An 80 mm aluminium spindle turns slowly inside a cast aluminium body, with water between them at 0.8 MPa, tested at 2.4. The casting's own bore is too soft and porous for an O-ring to run on. Design the ring that gives the seal its running face.

The body is bored to 92 mm, and 14 mm of length is free in front of an 86 mm shoulder. The water stands on the shoulder's side of the seal; the other side drains to the open air, and a bearing sits 4 mm beyond the ring. The spindle's O-ring is 75 x 3, in a groove 4 mm wide with a floor of 75.2 mm, and it runs at the middle of those 14 mm. At assembly the spindle is pushed through lengthwise, so O-rings enter from one side and may come back from the other. They must not be cut.

Dirty hydrant water is normal. Two per robot, 200 a year.

The running face has to be hard, smooth and proof against dirty water. 6061 with a hard-anodised bore gives that, and it expands with the cast body when hot, so the press fit doesn't slacken. The ring is turned from tube and parted off.

The bore is 80.2 mm, 0.1 clear of the spindle all round. The O-ring then has (80.2 − 75.2) / 2 = 2.5 mm of room for its 3 mm, a squeeze of 17%.

Each end of the bore opens to 81.8 mm over 2 mm, a lead-in of 22°. The O-ring in its groove measures at most 81.2 mm, so it enters the mouth free and is squeezed gradually, from either side. Both ends are alike and the ring can't go in the wrong way round.

Outside it is 92.05 mm, for a light press, with 0.8 mm chamfers to start it. Its outside is masked from the anodising.

The press alone doesn't hold it. Water that creeps in at the shoulder pushes the ring outward with π/4 × (92² − 80.2²) × 0.8 = 1,280 N, and with 3,830 N at the test, while 0.05 mm of interference grips with about 2,000 N at best. So the ring goes in with retaining compound, on degreased faces, and the compound cures before the test. That asks 3,830 / (π × 92 × 12.4) = 1.1 MPa of it in shear, a fraction of its strength. The compound also seals the ring's outside, where water would otherwise get round the O-ring.

The model, in build123d:

```python
"""Seal liner. A lead-in of 22 degrees at each end lets an O-ring in from either side."""

from build123d import *

SPINDLE_D = 80
LINER_D = 92
LINER_L = 14


def half_section(*points):
    """A sketch of (r, z) points to revolve about z; a third number chamfers that corner."""
    path = []
    for before, point, after in zip(points[-1:] + points[:-1], points, points[1:] + points[:1]):
        here = Vector(*point[:2])
        path += [here + (Vector(*other[:2]) - here).normalized() * point[2] for other in (before, after)] if len(point) > 2 else [here]
    with BuildSketch(Plane.XZ) as sketch:
        Polygon(*[(p.X, p.Y) for p in path], align=None)
    return sketch.sketch


def both_ends(*points):
    """A half section's points, followed by their mirror images in z = 0."""
    return [*points, *[(p[0], -p[1], *p[2:]) for p in reversed(points)]]


SEAL_PLAY = 0.2
SEAL_BORE = SPINDLE_D + SEAL_PLAY

r, bore, half = LINER_D / 2 + 0.025, SEAL_BORE / 2, LINER_L / 2  # pressed in
with BuildPart() as part:
    revolve(half_section(*both_ends((bore, half - 2), (bore + 0.8, half), (r, half, 0.8))))

result = part.part
```
